- Closes the battery opening in a bait boat's deck against rain and spray. Opened by hand at each battery change.
- Datum: the deck's flat seat, and the middle of the opening.
- Opening: 126 x 84 mm, corner radius 20. A lip round it, 130 x 88 mm at its top, stands 4.5 mm high.
- The seat lies in a recess of 167 x 109 mm, corner radius 31.5.
- Foam gasket on the seat: 4 mm thick, 164.6 x 106.6 mm outside, 131 x 89 mm inside. It seals if squeezed by 30 to 40 % all round.
- Two hand knobs, 75 mm to each side of the middle, hold the part. Their M4 studs are 16 mm long and enter brass inserts 6 mm deep, level with the seat. The foam has 7 mm holes there.
- Sun, rain and cold.
- 3,000 a year.

Two knobs at the ends must squeeze foam along sides that lie 50 mm and more away, so stiffness decides the shape. The lid is ABS with a 2.6 mm wall, cambered to shed water and 16 mm high in the middle. Ribs of 1.2 mm fan out from each knob to the long sides, and two more cross them. The fan runs into the skirt. With its outer ends 4 mm further in, it falls short: by up to 0.9 mm at the middle of each long side, where the gap closes to a feather edge of mould steel, and by about 2 mm at the corners. The two ribs that run toward the middle of a long side aim at a point 1 mm outside the skirt, and so enter it with 5 mm of mould steel between them. If they crossed inside it, they would leave a sliver under 0.7 mm thick. A spigot enters the opening with 1 mm of play; it stiffens the lid and guides it into place, and the studs in their 4.5 mm holes centre it within 0.25 mm.

The skirt measures 164 x 106 mm and presses on the foam with an edge only 1.4 mm wide, which keeps the force low. Round each stud a short foot stands on the deck and stops the skirt 2.4 mm above it: 40 % of squeeze at the knobs.

The knobs seat 9.8 mm above the deck, so 6.2 mm of stud reach down, the full depth of the insert. Ribs over the deck's lip end 0.5 mm clear of it. Everything draws straight down, without slides.

The model, in build123d:

```python
"""Hatch. Cambered lid; the edge of its skirt, at z = 0, presses into the foam. Spigot and ribs carry the knobs' force out to its long sides."""

import math
from build123d import *

PIN_DRAFT = 0.55
HATCH_W = 164
HATCH_L = 106
HATCH_R = 30
HATCH_H, HATCH_CAMBER = 16, 270
HATCH_WALL = 2.6
HATCH_LAND = 1.4
HATCH_GAP = 2.4
HATCH_RIB, HATCH_RIB_X, HATCH_RIB_Z, SPIGOT_PLAY = 1.2, 36, (-4, 2.6), 1  # HATCH_RIB_Z: heights from the skirt's edge at which the ribs end, within the spigot and where they pass over the deck's lip
OPENING_W = 126
OPENING_L = 84
OPENING_R = 20
FOAM_HOLE = 7
KNOB_X = 75
KNOB_SEAT = 7.4
KNOB_BOSS_D = 10.4
SIDES = (-1, 1)


def slope(degrees):
    return math.tan(math.radians(degrees))


def post(x, y, z0, z1, d, draft=0.6):
    """An upright round, d across at z0, that widens toward z1 by its draft."""
    place = Plane((x, y, z0), x_dir=(0.6, 0.8, 0), z_dir=(0, 0, z1 - z0))
    if not draft:
        return Solid.make_cylinder(d / 2, abs(z1 - z0), place)
    return Solid.make_cone(d / 2, d / 2 + abs(z1 - z0) * slope(draft), abs(z1 - z0), place)


def rib(a, b, top, foot, t=1.2, draft=0.6):
    """An upright rib from a to b in plan, t thick at its free edge."""
    run = Vector(*b) - Vector(*a)
    grow = 2 * abs(top - foot) * slope(draft)
    middle = (Vector(*a) + Vector(*b)) / 2
    return Solid.make_loft([Wire.make_rect(run.length + g, t + g, Plane((middle.X, middle.Y, z), x_dir=run, z_dir=(0, 0, 1))) for z, g in ((top, 0), (foot, grow))], True)


def tapered(w, l, r, z0, z1, draft, at=(0, 0)):
    """A rounded rectangle w x l at z0 that widens toward z1 by its draft."""
    grow = abs(z1 - z0) * slope(draft)
    with BuildPart() as prism:
        for z, g in ((z0, 0), (z1, grow)):
            with BuildSketch(Plane((*at, z))):
                RectangleRounded(w + 2 * g, l + 2 * g, r + g)
        loft(ruled=True)
    return prism.part.solid()


def pair(*shapes):
    """Starboard features with their port twins."""
    return [twin for shape in shapes for twin in (shape, shape.mirror(Plane.YZ))]


def camber(inset):
    return Solid.make_cylinder(HATCH_CAMBER - inset, 2 * HATCH_L, Plane((0, -HATCH_L, HATCH_H - HATCH_CAMBER), x_dir=(0, 0, -1), z_dir=(0, 1, 0)))


def spigot(inset):
    """The outside of the hatch's spigot, which enters the deck's opening; with inset, its inside."""
    off = SPIGOT_PLAY + inset
    return tapered(OPENING_W - 2 * off, OPENING_L - 2 * off, OPENING_R - off, HATCH_RIB_Z[0], HATCH_H, -PIN_DRAFT if inset else PIN_DRAFT)


def hatch_ribs(edge):
    """Ribs that fan out from each knob, and two that cross them."""
    fan = [(0, 0), *[(x, s * y) for x, y in ((0, HATCH_L / 2 + 1), (OPENING_W / 2 - 1, HATCH_L / 2 - 2)) for s in SIDES]]  # the outer ends lie within the skirt or past it
    return pair(*[rib((KNOB_X, 0), end, edge, HATCH_H, HATCH_RIB, PIN_DRAFT) for end in fan], rib((HATCH_RIB_X, -HATCH_L), (HATCH_RIB_X, HATCH_L), edge, HATCH_H, HATCH_RIB, PIN_DRAFT))


low, high = HATCH_RIB_Z
with BuildPart() as cells:
    add(spigot(HATCH_RIB))
    add(hatch_ribs(low - 1), mode=Mode.SUBTRACT)
with BuildPart() as room:
    add(tapered(HATCH_W - 2 * HATCH_LAND, HATCH_L - 2 * HATCH_LAND, HATCH_R - HATCH_LAND, 0, HATCH_H, -5))
    add(hatch_ribs(high), mode=Mode.SUBTRACT)
    add(spigot(0), mode=Mode.SUBTRACT)
    add(pair(post(KNOB_X, 0, -1, KNOB_SEAT, KNOB_BOSS_D - 0.8, 2)), mode=Mode.SUBTRACT)
    add(cells.part)
    add(camber(HATCH_WALL), mode=Mode.INTERSECT)
with BuildPart() as hatch:
    add(tapered(HATCH_W, HATCH_L, HATCH_R, 0, HATCH_H + 1, -2))
    add(spigot(0))
    add(camber(0), mode=Mode.INTERSECT)
    fillet(hatch.faces().sort_by(Axis.Z)[-1].edges(), 1.5)
    add(pair(post(KNOB_X, 0, KNOB_SEAT, 1, KNOB_BOSS_D, 2)))
    add(room.part, mode=Mode.SUBTRACT)
    add(pair(post(KNOB_X, 0, -HATCH_GAP, 0, FOAM_HOLE - 0.4, 2)))  # these seat on the deck and set the foam's squeeze
    with GridLocations(2 * KNOB_X, 0, 2, 1):
        Cylinder(2.25, 3 * HATCH_H, mode=Mode.SUBTRACT)

result = hatch.part
```
